Each pole of our 60 A switch needs a moving contact. An insulating shaft, 16 mm in diameter, must run through it unbroken and swing it 45 degrees down to close.

Sizes are from the shaft's axis, switch off, contact level. Two sprung jaws, 11 mm wide, grip 3 mm metal with 16 N a leaf. The fuse-side jaw, 2 mm behind the axis and 14.5 mm down, must never let go. The line jaw, 20 mm out and 29.5 mm down, is entered on closing. Its tips are 24.8 mm down, and off needs 8 mm of air.

Arc plates have 6 mm wide notches that end 42.9 mm from the axis. A buffer level with the axis, from 31 mm out, stops opening. A slope 14 mm below the closed contact's centre line stops closing.

The cover plate, 3 to 6 mm above the axis, has a slot from 20 to 31 mm out, where the open contact should show.

Yearly need: 4,500.

A knife that stays in one jaw and swings into the other breaks the circuit at one place only. I cut it by laser from 3 mm copper, grind its leading edge and silver plate it.

Below the axis a sector of 17 mm radius stays between the fuse-side jaw's leaves through all 45 degrees. The arm reaches 40 mm out. Its lower edge, 14 mm down, lands on the closing slope, and when open it clears the line jaw by 24.8 − 14 = 10.8 mm.

A 12 degree bevel on each side thins the outer 12.5 mm of that edge to 1.3 mm, so it spreads the line jaw gradually. The lower tip corner has a 4 mm radius and sweeps 41.4 mm, inside the arc plates' notches.

The upper edge is level with the axis where it meets the buffer. Nearer the shaft, the back rises 5.5 mm into the viewing slot and stops 2.5 mm short of its end.

The shaft's plastic fills a 15 mm bore with two flats 13 mm apart, which turn the blade. The bevelled arm keeps about 38 mm², or 1.6 A/mm².

CAD program (build123d, mm):

```python
"""Blade. Its back shows in the cover plate's slot when open; the sector stays in the fuse-side jaw. blank: before it is bevelled."""

from math import cos, radians, sin
from build123d import *

PLATE = 3
RED_Z = 67
AXIS = (310, 64)
SHAFT = 16
BLADE_R, BLADE_EDGE, BLADE_HUB, BEVEL, BEVEL_FROM = 40, -14, 17, 12, (27.5, -17)


def polar(r, angle, origin=(0, 0)):
    return origin[0] + r * cos(radians(angle)), origin[1] + r * sin(radians(angle))


def outline(*points):
    """A face through (x, y) or (x, y, corner radius)."""
    with BuildSketch() as face:
        Polygon(*[p[:2] for p in points])
        for x, y, r in (p for p in points if len(p) == 3):
            fillet(face.vertices().sort_by_distance((x, y, 0))[0], r)
    return face.face()


def panel(x0, x1, y0, y1, *radius):
    (x0, x1), (y0, y1) = sorted((x0, x1)), sorted((y0, y1))
    return outline(*[(x, y, *radius) for x, y in ((x0, y0), (x1, y0), (x1, y1), (x0, y1))])


blank = False

top, back = RED_Z - PLATE - AXIS[1], RED_Z + 2.5 - AXIS[1]
with BuildPart() as blade:
    with BuildSketch():
        add(outline((0, BLADE_EDGE), (BLADE_R, BLADE_EDGE, 4), (BLADE_R, top, 1), (28.5, top), (28.5, back, 2), (0, back)))
        Circle(11)
        with BuildSketch():
            Circle(BLADE_HUB)
            add(panel(-9, BLADE_HUB, -BLADE_HUB, 0), mode=Mode.INTERSECT)
        with BuildSketch(mode=Mode.SUBTRACT):  # two flats key it on the shaft
            Circle(SHAFT / 2 - 0.5)
            Rectangle(SHAFT - 3, SHAFT, mode=Mode.INTERSECT)
    extrude(amount=PLATE / 2, both=True)
    if not blank:  # the edge that enters the line jaw
        apex = (BEVEL_FROM[1], 0)
        with BuildSketch(Plane.YZ.offset(BEVEL_FROM[0])):
            add([outline(apex, polar(10, k * BEVEL, apex), polar(PLATE, k * 90, apex)) for k in (-1, 1)])
        extrude(amount=BLADE_R, mode=Mode.SUBTRACT)

result = blade.part
```
